A vacuum interrupter has an alumina housing, 88 mm outside and 76 inside, and the same part must close it gas-tight at either end; 18,000 are needed a year. The ceramic's end lies 12 mm inward of the part's flat outer face, and a 32 mm opening in the centre passes either the fixed stem, 31.9 mm thick with a 39 mm shoulder on that face, or the 24 mm moving stem, whose 44 mm bellows stands on the inside of the flat and whose 60 x 42 mm guide plate lies on the outside; a field shield, 64 mm across with a 49 mm hole, also stands inside. Everything goes through a vacuum furnace at about 800 °C together, and afterwards bears the air's 0.1 MPa against a vacuum for life.

The hard part is joining metal to alumina in a furnace. Stainless steel shrinks more as it cools: 10 x 10⁻⁶ x 750 K x 41 mm = 0.3 mm on the radius. A thick flange would put that strain into the ceramic.

So the part is a shallow cup drawn from 1 mm 304L, and only the edge of its wall is brazed to the ceramic. The wall is 83 mm across outside, which puts it on the middle of the ceramic's 6 mm thickness, and it is free to bend over its height. Nickel plating lets the braze wet the steel.

The floor is flat on both sides, for the stem's shoulder or guide plate outside and for bellows and shield inside. Between shoulder and wall it spans about 21 mm. The air presses on both ends of the housing alike, and the ceramic carries that load from wall to wall; the fixed stem hardly props the floor, and the soft bellows doesn't. So the shoulder only keeps the floor's inner edge level, the wall bears the load, and the air's pressure bends the floor with up to roughly 0.1 x 21² / 2 x 6 = 132 MPa. Annealed 304L yields at about 170 MPa, so 1 mm holds, but with little to spare. The inside corner has a radius of 2 mm for drawing.

The part in CadQuery (millimetres):

```python
"""End cap."""

import cadquery as cq

CERAMIC_D = 88
CERAMIC_WALL = 6
END_CAP_H, END_CAP_T = 12, 1
END_CAP_HOLE = 32
SEAL_R = (CERAMIC_D - CERAMIC_WALL - END_CAP_T) / 2  # the cap's thin wall stands edge-on on the ceramic, and bends as the braze cools
DRAW_R = 2

t = END_CAP_T

cup = (
    cq.Workplane("XY")
    .circle(SEAL_R + t)
    .extrude(END_CAP_H)
    .faces("<Z")
    .edges()
    .fillet(DRAW_R + t)
    .faces(">Z")
    .shell(-t)
    .faces(">Z")
    .workplane(origin=(0, 0, 0))
    .hole(END_CAP_HOLE)
)

result = cup
```
